- Holds one rotor motor out from a drone's body, with a landing leg below it.
- Datum: centre of the motor's seat; x outward, z up, mm.
- Motor and leg share four M3 screws in 5 mm sleeves at (±9.5, 0), (0, ±8). The leg's flange is 5.5 thick, 24 wide.
- Body: two 1.6 plates, inner faces at z -12 and 18, edges at x -132. Each has M3 holes at (-138, ±7.5), (-151, 0) and a 4 mm slot along x, open outward, ending at x -143.
- Either side may carry a 190 x 15 light bar, middle at x -28, z -11, falling 11° outward, and a motor plug at x -110. The light's driver, 54 x 16, hangs at x -76 on two screws 30 apart.
- Blades sweep radius 101.5 above z 22: stay below z 20 there.
- Loads: 12.5 N thrust; 60 N upward at the foot, x 49.
- Replaced on site. 40 a year; no money for moulds.

The foot load governs: 60 N x 181 mm = 10.9 N m at the plates' edge, against 1.7 N m from thrust. I use the full 30 mm between the plates as root depth.

Without a mould, I sinter it in PA12, lying flat so that bending runs along the layers. Two flanks 1.8 mm thick, joined by a truss above and one below, make a closed box that resists twist. Openings let the powder out. Sunk panels thin the flanks to 1.1 mm between ribs. The width tapers from 26 to 20 mm.

A key and a shoulder on each root face locate the arm in the slots. Three brass inserts a face, in 8 mm bosses, survive repeated screwing.

The motor pad is 30 mm across and 5.5 mm thick, with a recess below that holds the leg's flange against turning. Both flanks have the same lands and ledges for light and plug, so one shape serves left and right. Inside the sweep the top stays under z 17.

The model, in FreeCAD:

```python
"""Arm. Two flanks with a truss above and one below: a closed box against twist."""

import math
import FreeCAD as App
import Part
from FreeCAD import Vector

BAY_Z, PLATE_GAP, PAD_Z = 88, 30, 100  # BAY_Z is the floor of the bay between the plates
TOP_Z = BAY_Z + PLATE_GAP
SMALL_PILOT = 1.8
INSERT_D = 4
INSERT_HOLE = 7.5
LEAD_IN = 0.4
ARM_L, ROOT_L, ROOT_W, TIP_W = 156, 24, 26, 20
ROOT_X, ROOT_TOP, ROOT_BOTTOM = ROOT_L - ARM_L, TOP_Z - PAD_Z, BAY_Z - PAD_Z
ARM_WALL, CHORD_W, BRACE_W, WINDOW_R, RELIEF_DEPTH = 1.8, 4, 3.6, 1.5, 0.7
PAD_D, PAD_T, SHAFT_CLEAR, TONGUE_W, TONGUE_X, SEAT_PLAY = 30, 5.5, 7, 10, -14, 0.3
ARM_SIDE = [(-ARM_L, ROOT_BOTTOM), (ROOT_X + 2, ROOT_BOTTOM), (-114, -10), (-94, -11), (-74, -14), (-64, -14), (-25, -18), (-21, -29), (-14, -29), (-6, -11),
            (-6, 0), (-17, 0), (-22, 2), (-66, 13), (-71, 12), (-112, ROOT_TOP), (-ARM_L, ROOT_TOP)]
ARM_ROOM = [(ROOT_X, -7), (-114, -5), (-94, -6), (-74, -10), (-18, -14), (-18, -3), (-62, 8), (-112, 13), (ROOT_X, 13)]  # between the upper and the lower truss
ROOT_ROOM = [(-ARM_L, -10.4), (-145, -10.4), (ROOT_X - 1.6, -7), (ROOT_X - 1.6, 13), (-145, 16.4), (-ARM_L, 16.4)]
ARM_RELIEFS = [[(-129, -6), (-116, -4), (-116, 12), (-129, 12)], [(-104, -5), (-93, -5), (-83, 9), (-104, 11)], [(-89, -6), (-74, -9), (-64, -10), (-79, 8)],
               [(-75, 8), (-60, -10), (-44, -5), (-44, 3), (-62, 7)], [(-33, -12), (-22, -13), (-19, -4), (-33, 0)]]
TRUSS_NODES = (ROOT_X, -106, -76, -46, -17)
ROOT_INSERTS, ROOT_BOSS_D = [(-138, 7.5), (-138, -7.5), (-151, 0)], 8
KEY_L = 10
KEY_W = 3.6
KEY_H = 1.4
SHOULDER_T = 1.6
TIE_SEATS = ((-110, -10.5, ROOT_TOP), (-38, -18.5, 6.5))
TIE_W = 2.5
LAND_Y, LAND_W, LEDGE_T, LEDGE_H, LEDGE_RIM, BAR_PLAY = 13.4, 6, 1.4, 2.9, 0.6, 0.3  # the ledges stand above the bar's LEDs and bear the ties
DRIVER_X = -76
DRIVER_Z = -17.5
DRIVER_PITCH = 30
LEG_D, LEG_LEAN, FOOT_X, FLANGE_T, FLANGE_W = 18, 18, 49, 5.5, 24
SOLE_T = 3
HIP_X = FOOT_X - (PAD_Z - SOLE_T - PAD_T - FLANGE_T / 2) * math.tan(math.radians(LEG_LEAN))
LIMITER_HOLE = 5.4
MOTOR_HOLES = [(9.5, 0), (-9.5, 0), (0, 8), (0, -8)]
BAR_W = 15
BAR_DROOP = 11
BAR_X = -28
BAR_Z = -11
UP, DOWN = Vector(0, 0, 1), Vector(0, 0, -1)


def prism(points, direction):
    """A closed polygon, extruded."""
    return Part.Face(Part.makePolygon(points + points[:1])).extrude(direction)


def centred_box(length, width, height, x=0, y=0, z=0):
    """A box with its middle at x, y, z."""
    return Part.makeBox(length, width, height, Vector(x - length / 2, y - width / 2, z - height / 2))


def outline(path, z):
    """A face at height z. Each step gives the end of a line, or the middle and the end of an arc."""
    edges = []
    last = path[-1][-2:]
    for step in path:
        points = [Vector(last[0], last[1], z)] + [Vector(step[i], step[i + 1], z) for i in range(0, len(step), 2)]
        curve = Part.Arc(*points) if len(points) == 3 else Part.LineSegment(*points)
        edges.append(curve.toShape())
        last = step[-2:]
    return Part.Face(Part.Wire(edges))


def arm_edge(x):
    """Half the arm's width at x."""
    return TIP_W / 2 + (ROOT_W - TIP_W) / 2 * max(x, ROOT_X) / ROOT_X


def bar_middle(x):
    """Height of the light bar's middle line on the arm."""
    return BAR_Z - (x - BAR_X) * math.tan(math.radians(BAR_DROOP))


def on_bar(shape, x):
    """The shape, moved to the light bar's middle line at x and tilted with the bar."""
    place = App.Placement(Vector(x, 0, bar_middle(x)), App.Rotation(Vector(0, 1, 0), BAR_DROOP))
    return shape.transformed(place.toMatrix())


def truss_windows():
    """The openings between the chords and the zigzag braces."""
    first, last = TRUSS_NODES[0], TRUSS_NODES[-1]
    nodes = [Vector(x, (arm_edge(x) - CHORD_W / 2) * (-1) ** k, 0) for k, x in enumerate(TRUSS_NODES)]
    corners = ((first + 1, -1), (last - 2, -1), (last - 2, 1), (first + 1, 1))
    windows = prism([Vector(x, s * (arm_edge(x) - CHORD_W), -40) for x, s in corners], UP * 80)
    for a, b in zip(nodes, nodes[1:]):
        brace = centred_box((b - a).Length + 4, BRACE_W, 100)
        turn = App.Rotation(UP, math.degrees(math.atan2(b.y - a.y, b.x - a.x)))
        windows = windows.cut(brace.transformed(App.Placement((a + b) * 0.5, turn).toMatrix()))
    return [w.makeFillet(WINDOW_R, [e for e in w.Edges if e.BoundBox.ZLength > 1]) for w in windows.Solids]


def flange_outline(play):
    """The leg's flange, on the pad's underside."""
    r = TONGUE_W / 2 + play
    c = r * math.sqrt(0.5)
    y = FLANGE_W / 2 + play
    hip_y = LEG_D / 2 + 0.8 + play
    tongue = TONGUE_X - play + r
    return outline([(0, y), (-c, y - r + c, -r, y - r), (-r, r), (tongue, r), (tongue - r, 0, tongue, -r), (-r, -r), (-r, r - y),
                    (-c, r - y - c, 0, -y), (6, -y), (HIP_X + 2, -hip_y), (HIP_X + 2, hip_y), (6, y)], -PAD_T)


def arm_outside(side, inset):
    """The side view, cut to the tapered plan less inset."""
    blank = prism([Vector(x, -PAD_D / 2, z) for x, z in side], Vector(0, PAD_D, 0))
    plan = [Vector(x, inset - arm_edge(x), -40) for x in (-ARM_L, ROOT_X, 0)] + [Vector(x, arm_edge(x) - inset, -40) for x in (0, ROOT_X, -ARM_L)]
    return blank.common(prism(plan, UP * 80))


taper = math.atan2((ROOT_W - TIP_W) / 2, -ROOT_X)
bosses = [(DRIVER_X + s * DRIVER_PITCH / 2, 0) for s in (1, -1)]
inserts = [(Vector(x, y, ROOT_TOP), DOWN) for x, y in ROOT_INSERTS] + [(Vector(x, y, ROOT_BOTTOM), UP) for x, y in ROOT_INSERTS]

arm = arm_outside(ARM_SIDE, 0)
for x, low, high in TIE_SEATS:  # lands for the light bar and the motor's plug
    for s in (1, -1):
        land = centred_box(LAND_W, LAND_Y - arm_edge(x) + 1, high - low, x, s * (LAND_Y + arm_edge(x) - 1) / 2, (low + high) / 2)
        ledges = [on_bar(centred_box(LAND_W, LEDGE_H + LEDGE_RIM, LEDGE_T, 0, s * (LAND_Y + (LEDGE_H + LEDGE_RIM) / 2),
                                     t * (BAR_W / 2 + BAR_PLAY + LEDGE_T / 2)), x) for t in (1, -1)]
        arm = arm.fuse([land] + ledges).removeSplitter()
        arm = arm.cut(centred_box(TIE_W + 0.7, 2, 2 * BAR_W, x, s * (LAND_Y + LEDGE_H + 1), bar_middle(x)))  # groove for the tie

# two stub feet remain under the pad
arm = arm.cut(centred_box(24, TIP_W - 2 * ARM_WALL, 12, -16, 0, -19 - 12 / 2))
arm = arm.fuse(Part.makeCylinder(PAD_D / 2, PAD_T + FLANGE_T, Vector(0, 0, 0), DOWN)).removeSplitter()

# a skirt carries the flanks on round the leg's flange
skirt = [(2, -PAD_T - FLANGE_T), (8, -PAD_T), (PAD_D, -PAD_T), (PAD_D, -PAD_T - FLANGE_T)]
arm = arm.cut(prism([Vector(x, -PAD_D, z) for x, z in skirt], Vector(0, 2 * PAD_D, 0)))
arm = arm.cut(flange_outline(SEAT_PLAY).extrude(DOWN * 30))
for s in (1, -1):  # the skirt is the bar's third land
    arm = arm.cut(on_bar(centred_box(PAD_D, LEDGE_H, BAR_W + 2 * BAR_PLAY, 0, s * (LAND_Y + LEDGE_H / 2), 0), 0))

arm = arm.cut(arm_outside(ARM_ROOM, ARM_WALL))
for window in truss_windows():
    arm = arm.cut(window)
arm = arm.cut(arm_outside(ROOT_ROOM, ARM_WALL))
arm = arm.fuse([Part.makeCylinder(ROOT_BOSS_D / 2, INSERT_HOLE, p, d) for p, d in inserts]).removeSplitter()

# key and shoulder, above and below the root
r = KEY_W / 2
left, right = r - KEY_L, SHOULDER_T - r
key = outline([(left, r), (left - r, 0, left, -r), (right, -r), (right + r, 0, right, r)], 0).extrude(UP * KEY_H)
key = key.cut(centred_box(KEY_L, ROOT_W, 4 * KEY_H, KEY_L / 2))
key = key.fuse(centred_box(SHOULDER_T, ROOT_W - 2, KEY_H, SHOULDER_T / 2, 0, KEY_H / 2)).removeSplitter()
arm = arm.fuse([key.translated(Vector(ROOT_X, 0, z)) for z in (ROOT_TOP, ROOT_BOTTOM - KEY_H)]).removeSplitter()

for side in (1, -1):  # sunk panels between the ribs of each flank
    along = Vector(math.cos(taper), -side * math.sin(taper), 0)
    normal = Vector(-side * math.sin(taper), -math.cos(taper), 0)
    start = Vector(0, side * TIP_W / 2, 0) - normal * RELIEF_DEPTH
    for panel in ARM_RELIEFS:
        arm = arm.cut(prism([start + along * x + UP * z for x, z in panel], normal * (2 * RELIEF_DEPTH)))

# for the light driver
arm = arm.fuse([Part.makeCylinder(2.6, 9, Vector(x, y, DRIVER_Z)) for x, y in bosses]).removeSplitter()
for x, y in bosses:
    arm = arm.cut(Part.makeCylinder(SMALL_PILOT / 2, 6, Vector(x, y, DRIVER_Z)))

arm = arm.cut(Part.makeCylinder(1.4, PAD_D, Vector(-17.5, -PAD_D / 2, -24), Vector(0, 1, 0)))
for p, d in inserts:
    arm = arm.cut(Part.makeCylinder(INSERT_D / 2, INSERT_HOLE, p, d))
    arm = arm.cut(Part.makeCone(INSERT_D / 2 + LEAD_IN, 0, INSERT_D / 2 + LEAD_IN, p, d))
for x, y in MOTOR_HOLES:
    arm = arm.cut(Part.makeCylinder(LIMITER_HOLE / 2, PAD_T, Vector(x, y, 0), DOWN))
arm = arm.cut(Part.makeCylinder(SHAFT_CLEAR / 2, PAD_T, Vector(0, 0, 0), DOWN))

result = arm.removeSplitter()
Part.show(result)
```
